A spraying drone carries its flight electronics on a shelf at the front. They need a cover against rain, spray and sun. Sizes are in mm from a point on the ground under the craft's middle; the nose points to -y, and z is up.

1. Cover a tray lid of 180 x 100 centred at y -355, with bolt heads up to z 482.
2. Fix to four brackets with M3 threads at (±145, -220, 487) and (±127, -365, 434). Their faces are upright and toe in by 7° toward the nose.
3. Behind it a tank lifts straight up. Its front is at y -239 in the middle, -236 at x ±70 and -200 at x ±136, where its corners begin to round off.
4. Leave the underside open for a camera and a radar. Behind y -319, stay above the frame and the front arms' hinges, which cross the cover's sides and reach up to z 475, or 479 at the hinge pins' heads just outside them.
5. Rotor tips sweep 450 round (±548, -550) at z 560 and above.
6. Come off forward with a hex key.
7. 1,000 a year.

This is a light shell that lives outdoors, so I mould it in ASA, which keeps its colour and toughness in sunlight. The wall is 2.5 mm, but about 2.3 mm along the roof's sloping ridge and 2.7 mm on the roof's outer slopes.

The brackets' 7° toe-in settles the tooling. If the cheeks follow it and the lower edge slopes by 3°, the shell leaves a two-part mould drawn along the craft, without slides. The four screw holes lie across that draw, so they are drilled afterwards at 3.4 mm.

The rear edge follows the tank's front, 1 to 2 mm ahead of it, so the tank can lift without catching. The roof is a crowned ridge between two valleys and falls toward the nose. Its front corners, the only part under the blades, stay some 75 mm below them.

Underneath, the edge turns in to 9.5 mm from the outside. This lip stiffens the rim of the large opening. Behind the lip the edge steps up to z 479 and rises a little toward the rear, so it passes 4 mm above the frame and 1 mm above the hinge pins' heads. Two scoop-shaped recesses mark the front corners.

CAD program (build123d, mm):

```python
"""Nose cover."""

import contextlib
import functools
from build123d import *

ROTOR_X, ROTOR_Y, ARM_Z = 548, 550, 447
FRONT_SWEEP, REAR_SWEEP = -35, 57  # arm headings, from the cross axis
FRONT_REACH, REAR_REACH = 495, 722  # hinge to rotor
NOSE_WALL, NOSE_LIP = 2.5, 9.5  # the lower edge turns in by the lip
NOSE_FLANKS = [((150, -200, 0), (8, -1, 0)), ((121, -415, 480), (15, -20, -5)), ((0, -476, 488), (5, -24, -6)), ((0, -185, 0), (0, 1, 0)), ((0, 0, 620), (0, 0, 1))]
NOSE_CHIN = ((0, -440, 396), (0, 1, -19))
NOSE_ROOF = [(-480, [(0, 486), (56, 481), (62, 473), (72, 470), (114, 454), (160, 436)]),  # sections: crown, ridge's edge, valley, and three points across the cheek
             (-340, [(0, 549), (65, 542), (73, 526), (83, 524), (128, 506), (160, 491)]),
             (-180, [(0, 607), (73, 598), (89, 570), (101, 570), (144, 553), (160, 546)])]
NOSE_R = {"front": 240, "corner": 21, "chin": 18, "ridge": 7, "valley": 2, "brow": 4, "scoop": 6, "mouth": 4}
NOSE_SCOOP = [((61, -459, 476), (-20, 7, 0)), ((111, -421, 470), (20, 7, 2)), ((61, -459, 478), (2, 2, 20)), ((90, -419, 405), (-9, 12, -21)),
              ((90, -412, 450), (-11, 20, 4)), ((0, -500, 0), (0, -1, 0))]  # inner and outer wall, brow, sill, floor, mouth
NOSE_SILL = [(-500, 396), (-339, 404.5, 12), (-322, 479, 4), (-100, 483)]  # the lower edge, seen from the side
NOSE_BACK = [(0, -240), (70, -238), (170, -183)]  # the rear edge, seen from above
DECK_T = 3
FRAME_H = 50
FLOOR_Z, CEILING_Z = ARM_Z - FRAME_H / 2, ARM_Z + FRAME_H / 2
TOP_Z = CEILING_Z + DECK_T
CLEAR = {3: 3.4, 4: 4.5, 5: 5.5, 6: 6.6, 8: 9}  # ISO 273 medium
ANGLE_SCREW_Z = 12
SKIRT_SCREW_Y = -365
FORK_SCREWS = [(-38, 32), (-38, -32)]
PUMP_Z = 271
UP = (0, 0, 1)
SIDES = (1, -1)
CORNERS = [(end, side) for end in (-1, 1) for side in SIDES]
SWEEP, REACH = {-1: FRONT_SWEEP, 1: REAR_SWEEP}, {-1: FRONT_REACH, 1: REAR_REACH}
HEADINGS = [SWEEP[end] if side > 0 else 180 - SWEEP[end] for end, side in CORNERS]
TIPS = [Pos(side * ROTOR_X, end * ROTOR_Y, ARM_Z) * Rot(0, 0, heading) for (end, side), heading in zip(CORNERS, HEADINGS)]
ROOTS = [tip * Pos(-REACH[end], 0, 0) for tip, (end, _) in zip(TIPS, CORNERS)]


def point(place, *xyz):
    return (place * Pos(*xyz)).position


def heading_of(place, way=UP):
    return point(place, *way) - place.position


def facing(at, way):
    return Plane(origin=at, z_dir=way).location


def plan(place, x, y):
    return tuple(point(place, x, y, 0))[:2]


def turned(*profile):
    """A solid of revolution about z, from (radius, z) corners."""
    with BuildPart() as part:
        with BuildSketch(Plane.XZ):
            add(outline(profile))
        revolve(axis=Axis.Z)
    return part.part


def blend(edges, radius):
    """Rounds a seam, from the first of its edges at which the round will close."""
    seam = sorted(edges, key=lambda e: [round(-v, 2) for v in e.center()])
    for k in range(len(seam) - 1):
        with contextlib.suppress(ValueError):
            return fillet(seam[k:] + seam[:k], radius)
    return fillet(seam[::-1], radius)


def bores(holes):
    """What drills and taps take away. A hole is (mouth, direction, diameter, depth), and the thread's depth if it is tapped."""
    cuts = []
    for at, along, d, depth, *thread in holes:
        core = {3: 2.5, 4: 3.3, 5: 4.2, 6: 5}[d] if thread else d
        wall = [(d / 2, 0), (d / 2, thread[0]), (core / 2, thread[0])] if thread else [(d / 2, 0)]
        cuts.append(facing(at, along) * turned((0, 0), *wall, (core / 2, depth - 0.3 * core), (0, depth)))
    return cuts


def outline(corners, radius=0):
    """A sketch through corners (x, y), or (x, y, radius) where one has a radius of its own."""
    with BuildSketch() as sketch:
        with BuildLine():
            Polyline(*[c[:2] for c in corners], close=True)
        make_face()
        for x, y, *own in corners:
            if r := own[0] if own else radius:
                fillet(sketch.vertices().sort_by_distance((x, y, 0))[0], r)
    return sketch.sketch


CHEEK_AT, CHEEK_WAY = Vector(NOSE_FLANKS[0][0]), Vector(NOSE_FLANKS[0][1]).normalized()
ANGLE_SCREW = Vector(*plan(ROOTS[0], *FORK_SCREWS[0]), TOP_Z)
ANGLE_HOLE = round((CHEEK_AT - ANGLE_SCREW).dot(CHEEK_WAY) - NOSE_WALL, 2)
SKIRT_HEEL = Vector(CHEEK_AT.X - (SKIRT_SCREW_Y - CHEEK_AT.Y) * CHEEK_WAY.Y / CHEEK_WAY.X, SKIRT_SCREW_Y, FLOOR_Z) - CHEEK_WAY * NOSE_WALL
ANGLES = [Plane((side * heel.X, heel.Y, heel.Z), x_dir=(-side * CHEEK_WAY.X, -CHEEK_WAY.Y, 0), z_dir=UP).location
          for heel in (ANGLE_SCREW + CHEEK_WAY * ANGLE_HOLE, SKIRT_HEEL) for side in SIDES]
NOSE_HOLES = [(point(at, -NOSE_WALL - 0.1, 0, ANGLE_SCREW_Z), heading_of(at, (1, 0, 0)), CLEAR[3], 2 * NOSE_WALL) for at in ANGLES]


def cut_block(facets, inset=0, sides=SIDES):
    """A block cut to its facets, or to planes that lie so far inside them."""
    planes = {(s * p[0], p[1], p[2], s * n[0], n[1], n[2]) for p, n in facets for s in sides}
    with BuildPart() as block:
        Box(2000, 2000, 2000)
        for plane in sorted(planes):
            way = Vector(plane[3:]).normalized()
            split(bisect_by=Plane(Vector(plane[:3]) - way * inset, z_dir=way), keep=Keep.BOTTOM)
    return block.part


def faceted(facets, radius, inset=0, sides=SIDES):
    """A block cut to its facets, with all edges rounded; with inset, the room inside a wall of that thickness."""
    with BuildPart() as block:
        add(cut_block(facets, radius, sides))
        offset(amount=radius - inset, kind=Kind.ARC)
    return block.part


def nose_flanks(inset, floor):
    """The bowed front, the two corner faces and the sides, down to a floor."""
    with BuildPart() as flanks:
        add(cut_block([*NOSE_FLANKS, floor], inset))
        uprights = lambda: [e for e in flanks.edges() if abs((e % 0).Z) > 0.9 and e.center().Y < NOSE_SILL[1][0]]
        fillet([e for e in uprights() if abs(e.center().X) > 1], NOSE_R["corner"] - inset)
        fillet([e for e in uprights() if abs(e.center().X) < 1], NOSE_R["front"] - inset)
    return flanks.part


def nose_roof(inset):
    """What lies under the crowned ridge, its two valleys and the cheeks."""
    rows = [(y, [(max(x - 0.6 * inset, 0), z - inset) for x, z in points]) for y, points in NOSE_ROOF]
    with BuildPart() as roof:
        for y, (crown, edge, *cheek) in rows:
            with BuildSketch(Plane.XZ.offset(-y)):
                with BuildLine():
                    Line(edge, cheek[0])
                    Spline(*cheek)
                    foot = Line(cheek[-1], (cheek[-1][0], PUMP_Z)) @ 1
                    mirror(about=Plane.YZ)
                    ThreePointArc(edge, crown, (-edge[0], edge[1]))
                    Line(foot, (-foot.X, foot.Y))
                make_face()
        loft()
        y, (_, edge, valley, *_) = rows[1]
        for (x, z), radius in ((edge, NOSE_R["ridge"] - inset), (valley, NOSE_R["valley"] + inset)):
            fillet([roof.edges().sort_by_distance((side * x, y, z))[0] for side in SIDES], radius)
    return roof.part


@functools.cache
def nose_body(inset=0):
    scoop = faceted(NOSE_SCOOP, NOSE_R["scoop"], -inset, sides=(1,))
    with BuildPart() as body:
        add(nose_flanks(inset, NOSE_CHIN))
        ahead = lambda edges: [e for e in edges if e.center().Y < NOSE_BACK[0][1]]
        fillet(ahead(body.faces().sort_by(Axis.Z)[0].edges()), NOSE_R["chin"] - inset)
        add(nose_roof(inset), mode=Mode.INTERSECT)
        roof = [f for f in body.faces() if f.normal_at().Z > 0.1]
        fillet(ahead(e for e in body.edges() if sum(e in f.edges() for f in roof) == 1), NOSE_R["brow"] - inset)
        add([scoop, scoop.mirror(Plane.YZ)], mode=Mode.SUBTRACT)
        blend(body.edges(Select.NEW), NOSE_R["mouth"] - inset)
    return body.part


def nose_plan():
    """What lies ahead of the cover's rear edge."""
    return plate(outline([*NOSE_BACK[::-1], *[(-x, y) for x, y in NOSE_BACK[1:]], (-170, -490), (170, -490)]), 700)


@functools.cache
def nose_outline():
    """What lies ahead of the cover's rear edge and above its lower edge."""
    with BuildPart() as room:
        with BuildSketch(Plane.YZ):
            add(outline([*NOSE_SILL, (NOSE_SILL[-1][0], 650), (NOSE_SILL[0][0], 650)]))
        extrude(amount=200, both=True)
        add(nose_plan(), mode=Mode.INTERSECT)
    return room.part


def nose_opening():
    """The opening inside the lower lip."""
    (x, y, z), down = NOSE_CHIN
    with BuildPart() as opening:
        add(nose_flanks(NOSE_LIP, ((x, y, z - 2 * NOSE_LIP), down)))
        split(bisect_by=Plane.XY.offset(z + 1.2 * NOSE_LIP), keep=Keep.BOTTOM)
    return opening.part


def plate(flat, thickness):
    with BuildPart() as part:
        extrude(flat, amount=thickness, dir=UP)
    return part.part


with BuildPart() as cover:
    add(nose_body())
    add(nose_outline(), mode=Mode.INTERSECT)
    add(nose_body(NOSE_WALL), mode=Mode.SUBTRACT)
    add(nose_opening(), mode=Mode.SUBTRACT)
    add(bores(NOSE_HOLES), mode=Mode.SUBTRACT)

result = cover.part
```
